**Background:** One thumb lever in a pipette controller opens either of two valves. This is its inner part, which meets water and ethanol; a steel stick carries the thumb's push.

Distances are in mm ahead of the pivot's axis.

- Pivot: 2 mm steel pin, swing ±9°. The pocket ends 2.8 behind it, 3.6 wide and 5.6 high.
- At 9: steel poppets above and below, crowned ends 5.3 apart. Both must close at rest.
- From 13.8 to 17: a rubber boot seals here, bore 5.5, bead 4.8 from 15.8 to 17.
- At 27: shoulder of the 3.2 stick, with an M2.5 stud 6 long. It must unscrew.
- From 29.2 to 30.7: a stop slot, 7.3 wide and 16.8 high.
- At 36: the housing's wall, with a slot 4.8 × 20 to be screened from behind. A boss starts 15.7 above the axis.
- Careless push: 50 N at 44.5.
- 50,000 a year.

The lever rubs on a steel pin and against steel poppets, so I chose acetal for its low friction. The blade is 5 mm high at the poppets. That leaves 0.15 mm at each crown, so both valves can close.

A groove holds the boot's bead, and the boot seals on the 6.4 mm land behind it. The lever is injection moulded. One undivided insert forms the land and the blade, and pulls off backward along the lever. The groove, 0.5 mm deep all round, would lock in such a pull, so two side slides form it and the hub. They meet the insert at the groove's rear edge, so no flash crosses the land. A side pin cores the pivot's hole and is drawn first.

The 7 mm hub meets the ends of the stop slot. A 50 N push gives 50 × 44.5 / 30.7 = 72 N there and 22.5 N at the pin. At the groove, the weakest section, this makes 22.5 × 17 / 15.3 = 25 MPa, which acetal bears.

The stick enters a close socket and screws into a thread tapped after moulding. A curved shield, 8 mm wide, covers the housing's slot at rest and with the tip raised. With the tip fully down, the top 5 mm stays open, because the boss allows no longer shield.

The model, in FreeCAD:

```python
"""Lever. The pivot's axis runs along x at y = 17; a place d ahead of it lies at y = 17 - d, and z points up."""

import FreeCAD as App
import Part
from FreeCAD import Vector
from math import radians, sqrt, tan

DRAFT = 1
BARREL_Y = 8
PIVOT_Y = 17
STICK_D = 3.2
SHIELD_Y, SHIELD_UP, SHIELD_STEP, SHIELD_DOWN, SHIELD_W, SHIELD_T = -18.2, 10.2, 7, 15.6, 8, 1.3
BLADE_H, BLADE_T, SHANK_R, SHANK_Y, HUB_R = 5, 3.3, 3.2, 3.4, 3.5
GROOVE_R, GROOVE_Y, GROOVE_END = 2.7, 0, 1.2  # for the boot's bead
SHIELD_R, BLADE_END = PIVOT_Y - SHIELD_Y - SHIELD_T, PIVOT_Y + 2.4
SHOULDER_Y = -10
STUD_D = 2.5
TAPPED_L = 7
PIN_D = 2
HUB_LINE = [(0.9, 2.4), (1, SHOULDER_Y), (STICK_D / 2 + 0.07, SHOULDER_Y), (STICK_D / 2 + 0.07, SHIELD_Y - 1)]


def to_axis(line):
    """Closes an outline along its axis."""
    return [(0, line[0][1]), *line, (0, line[-1][1])]


def turned_across(points):
    """Revolves an outline of (radius, y) about an axis from front to back."""
    corners = [Vector(r, y, 0) for r, y in points]
    face = Part.Face(Part.makePolygon(corners + corners[:1]))
    return face.revolve(Vector(0, 0, 0), Vector(0, 1, 0), 360)


def shield_point(radius, z):
    """A point at height z on an arc about the pivot, on the shield's side face."""
    return Vector(-SHIELD_W / 2, PIVOT_Y - sqrt(radius**2 - z**2), z)


def shield_arc(radius, start, end):
    """An arc about the pivot between two heights."""
    return Part.Arc(shield_point(radius, start), shield_point(radius, (start + end) / 2),
                    shield_point(radius, end)).toShape()


tapped = True

# A stepped shield backs the housing's slot at rest and with the tip raised; the boss leaves no room for more above
thick_r, thin_r = SHIELD_R + SHIELD_T, SHIELD_R + SHIELD_T - 0.3
profile = Part.Wire([
    shield_arc(SHIELD_R, -SHIELD_DOWN, SHIELD_UP),
    Part.LineSegment(shield_point(SHIELD_R, SHIELD_UP), shield_point(thick_r, SHIELD_UP)).toShape(),
    shield_arc(thick_r, SHIELD_UP, -SHIELD_STEP),
    Part.LineSegment(shield_point(thick_r, -SHIELD_STEP), shield_point(thin_r, -SHIELD_STEP)).toShape(),
    shield_arc(thin_r, -SHIELD_STEP, -SHIELD_DOWN),
    Part.LineSegment(shield_point(thin_r, -SHIELD_DOWN), shield_point(SHIELD_R, -SHIELD_DOWN)).toShape(),
])
shield = Part.Face(profile).extrude(Vector(SHIELD_W, 0, 0))

# A groove holds the boot's bead, and the boot seals on the seamless land behind it
hub = turned_across([(0, SHANK_Y), (SHANK_R, SHANK_Y), (SHANK_R, GROOVE_END), (GROOVE_R, GROOVE_END), (GROOVE_R, GROOVE_Y),
                     (SHANK_R, GROOVE_Y), (HUB_R, SHOULDER_Y + 3), (HUB_R, SHIELD_Y + 1), (0, SHIELD_Y + 1)])

# The blade between the poppet stems
sections = []
for y in (SHANK_Y, BLADE_END):
    less = 2 * (y - BARREL_Y) * tan(radians(DRAFT / 2))
    x, z = (BLADE_T - less) / 2, (BLADE_H - less) / 2
    sections.append(Part.makePolygon([Vector(-x, y, -z), Vector(x, y, -z), Vector(x, y, z), Vector(-x, y, z),
                                      Vector(-x, y, -z)]))
blade = Part.makeLoft(sections, True, True)
tip_edges = [e for e in blade.Edges if abs(e.CenterOfMass.y - BLADE_END) < 0.01 and e.BoundBox.ZLength < 0.01]
blade = blade.makeFillet(1.2, tip_edges)

lever = shield.multiFuse([hub, blade])
lever = lever.cut(Part.makeCylinder(PIN_D / 2 + 0.05, BLADE_T, Vector(-BLADE_T / 2, PIVOT_Y, 0), Vector(1, 0, 0)))

# A blind, tapped socket for the stick
lever = lever.cut(turned_across(to_axis(HUB_LINE)))
if tapped:
    lever = lever.cut(Part.makeCylinder(STUD_D / 2, TAPPED_L, Vector(0, SHOULDER_Y, 0), Vector(0, 1, 0)))

result = lever
Part.show(result)
```
